The back of a robot arm's cast base has a window that needs a cover, and the arm's power, signal and air lines enter through that cover. Thirty a year.

Heights are from the base's underside, widths from its middle. The window reaches to ±44 mm and from 30 to 244 mm up. The flat face round it is at least ±64 mm wide and 270 mm high; an earth terminal takes up its lowest 16 mm. Four M4 threads lie at ±53 mm, at heights 36 and 246.

The cover holds a power socket (M24 thread, 34 mm flange), a signal socket (M16, 23 mm) and two air fittings (M12, 16 mm), all with ring nuts behind. The cables come up from below. On the inside it carries a circuit board, 76 x 80 mm, with holes 66 x 70 mm apart, 8 mm clear of the metal. Plugs are pulled by hand. The arm stands indoors.

Sockets, air fittings and board sit on one removable plate, so they can be wired on the bench. It is 2 mm steel, laser-cut and powder coated, 120 x 242 mm, and overlaps the window by at least 10 mm.

The two sockets go lowest, 62 mm up, because their cables come from below. They stand 40 mm apart, which leaves 11.5 mm between the flanges. The air fittings follow at 135 mm.

The board's middle is at 195 mm. It then lies wholly within the window, 6 mm from its sides, and clears the air fittings' nuts. Four 4.2 mm holes take press-in standoffs.

Holes for sockets and fittings are 0.3 mm over their threads, and the four screw holes are 4.5 mm.

The model, in FreeCAD:

```python
"""Connector plate."""

import FreeCAD as App
import Part
from FreeCAD import Vector

CLEAR = {3: 3.4, 4: 4.5, 5: 5.5, 6: 6.6, 8: 9, 10: 11}  # clearance holes
SHEET_T = 2
BASE_H = 270
BASE_BACK = 135
PLATE_SCREWS = [(y, z) for y in (-53, 53) for z in (36, 246)]
BOARD_HOLES = [(y, z) for y in (-33, 33) for z in (-35, 35)]
BOARD_Z = 195
SOCKETS = [(-18, 62, 24), (22, 62, 16)]
AIR_PORTS = [(y, 135) for y in (-22, 22)]


def holes(spots, d):
    """Cylinders through the sheet along X, at (y, z) spots."""
    return [
        Part.makeCylinder(d / 2, SHEET_T, Vector(-BASE_BACK - SHEET_T, y, z), Vector(1, 0, 0))
        for y, z in spots
    ]


def shifted(spots, da, db=0):
    return [(a + da, b + db) for a, b in spots]


plate = Part.makeBox(SHEET_T, 120, BASE_H - 8 - 20, Vector(-BASE_BACK - SHEET_T, -60, 20))
corners = [e for e in plate.Edges if e.BoundBox.XLength > SHEET_T / 2]
plate = plate.makeFillet(4, corners)

cutters = holes(PLATE_SCREWS, CLEAR[4])
cutters += holes(shifted(BOARD_HOLES, 0, BOARD_Z), 4.2)
cutters += holes(AIR_PORTS, 12.3)
for y, z, d in SOCKETS:
    cutters += holes([(y, z)], d + 0.3)

result = plate.cut(cutters)
Part.show(result)
```
